- Shuts an inspection hole in a servo motor's aluminium housing. The hole is opened only when the encoder is fitted or changed.
- The hole is 14 mm across and goes through a wall 3.6 to 4.5 mm thick. The wall varies because its inside is round and tapers.
- Outside, the hole lies in a recess 20.5 mm across and 2.5 mm deep, with notches for a screwdriver. Nothing may stand above the housing.
- Inside, a coupling turns, more than 25 mm below the recess floor.
- Coolant and oil splash, IP65. It must go in by thumb, stay in under vibration and survive being pried out.
- Two a motor, 10,000 a year.

Oil and coolant point to nitrile rubber, pressed in a mould that parts under the head.

The stem is 14.6 mm across in a 14 mm hole, so it seals by its own squeeze. To let a thumb push it in, the stem is hollow, with a wall of 2.4 mm at the root and 1.3 mm at the tip. The tip also tapers as a lead-in.

Squeeze alone could creep out under vibration. A barb therefore stands out 0.4 mm all round, beginning 4.6 mm below the head. That is just past the thickest part of the wall, so it opens fully behind it. Rubber lets it fold when the plug is pried out.

The head is 17.5 mm across and 2.3 mm high. It covers the edge of the hole, stays 0.2 mm below the housing's surface and leaves room round it for the screwdriver.

The model, in CadQuery:

```python
"""Plug."""

import math

import cadquery as cq

PLUG_HOLE = 14
PLUG_D, PLUG_T = 17.5, 2.3
PLUG_GRIP, PLUG_BARB, PLUG_NECK, PLUG_L = 0.3, 0.4, 4.6, 7  # the barb opens behind the wall

r, stem = PLUG_D / 2, PLUG_HOLE / 2 + PLUG_GRIP
rise = PLUG_T - 1
dome = (r**2 + rise**2) / (2 * rise)  # radius of the domed head, level at the axis

result = (
    cq.Workplane("XZ")
    .moveTo(0, PLUG_T)
    .threePointArc((r / 2, PLUG_T - dome + math.sqrt(dome**2 - (r / 2) ** 2)), (r, 1))
    .lineTo(r, 0)
    .lineTo(stem, 0)
    .lineTo(stem, -PLUG_NECK)
    .lineTo(stem + PLUG_BARB, -PLUG_NECK - PLUG_BARB)
    .lineTo(stem - 0.8, -PLUG_L)
    .lineTo(stem - 2.1, -PLUG_L)
    .lineTo(stem - 2.4, 0)
    .lineTo(0, 0)
    .close()
    .revolve(360, (0, 0, 0), (0, 1, 0))
)
```
